The stop button of a cleaning robot needs a surround that guides it and keeps it in. Heights are in mm from the top face of the switch board underneath. All outlines are rounded triangles whose corner arcs are centred 8.2 from the button's axis, at 0, 120 and 240 degrees.

1. Cover: an opening with 5.6 arcs. Its flat underside lies at 4.1 and reaches out to 7.0 arcs. Its outer surface is at 10.6 on the axis and falls 16.5 degrees toward the 0-degree corner.
2. Button: 4.1 arcs, with a foot flange of 5.1 arcs, 0.9 thick. The flange's top is at 3.1 when released, and the button travels down 0.95.
3. A spring lifts the button with up to 4 N.
4. The board is screwed to the cover and may bear on the part.
5. It is seen and touched. 50,000 a year, from two-part moulds.

The board can hold this part, so it needs no fastener. A flange with 6.9 mm arcs fills the 4.1 mm between the board and the cover's underside and is trapped there.

Above the flange, a collar with 5.45 mm arcs stands in the cover's opening with about 0.15 mm of gap. It is cut off flat at the cover's own slope, 0.2 mm above the cover's surface on the axis. The cover curves away from there, so the collar's rim stands 0.3 to 0.5 mm proud.

The bore has a step at 3.1 mm. Above it, 4.3 mm arcs guide the button with 0.2 mm round it. Below it, 5.35 mm arcs leave room for the button's flange, which the spring holds up against the step. The collar's wall comes out at just over 1.1 mm.

The bore only widens downward, so one core forms all of it from below. The outer parting line runs round the flange's foot, under the cover. The core also meets the cavity at the bore's upper rim, which is seen and touched, so the mould must shut off tightly there and leave no flash. The material is ABS, injection moulded.

The model, in CadQuery:

```python
"""Button bezel. The switch board's top face, the brief's zero for heights, is at z = 57.2 (BEZEL_Z)."""

import math
import cadquery as cq

RIB_DRAFT = 0.6
DECK_Z = 66.5
TOP_Z = 80.5
DECK_ALONG_R, DECK_ACROSS_R, SPINE_R, SPINE_FADE = 1200, 260, 272, 1.5
KEY_X, KEY_CORNER, BEZEL_R, KEY_R, KEY_SLOPE = 83.6, 8.2, 5.4, 4.05, 16.5
SWITCH_BOARD_Z, SWITCH_BOARD_T = 56, 1.2
BEZEL_Z = SWITCH_BOARD_Z + SWITCH_BOARD_T
BEZEL_STEP_Z = BEZEL_Z + 3.1
BEZEL_SEAT_Z = BEZEL_Z + 4.1


def deck(x, y):
    return DECK_Z - x * x / (2 * DECK_ALONG_R) - y * y / (2 * DECK_ACROSS_R)


def rise(x):
    """The spine's height over the deck, which fades out at both ends."""
    height = TOP_Z - x * x / (2 * SPINE_R) - deck(x, 0)
    return (height + math.hypot(height, SPINE_FADE)) / 2


def crown(x):
    return deck(x, 0) + rise(x)


def key_shape(r, z0, z1):
    """The button's rounded triangle, about its own centre, drafted from z0 up to z1."""
    return (
        cq.Workplane("XY", origin=(0, 0, z0))
        .polygon(3, 2 * KEY_CORNER)
        .offset2D(r)
        .extrude(z1 - z0, taper=RIB_DRAFT)
    )


def key_plane(proud):
    slope = math.tan(math.radians(KEY_SLOPE))
    return cq.Plane(origin=(0, 0, crown(KEY_X) + proud), xDir=(1, 0, -slope), normal=(slope, 0, 1))


above_key = cq.Workplane(key_plane(0.2)).rect(80, 80).extrude(30)

bezel = (
    key_shape(BEZEL_R + 0.05, BEZEL_SEAT_Z, 75)
    .cut(above_key)
    .union(key_shape(BEZEL_R + 1.5, BEZEL_Z, BEZEL_SEAT_Z))
    .cut(key_shape(KEY_R + 0.25, BEZEL_STEP_Z, 76))
    .cut(key_shape(KEY_R + 1.3, BEZEL_Z, BEZEL_STEP_Z))
)

result = bezel
```
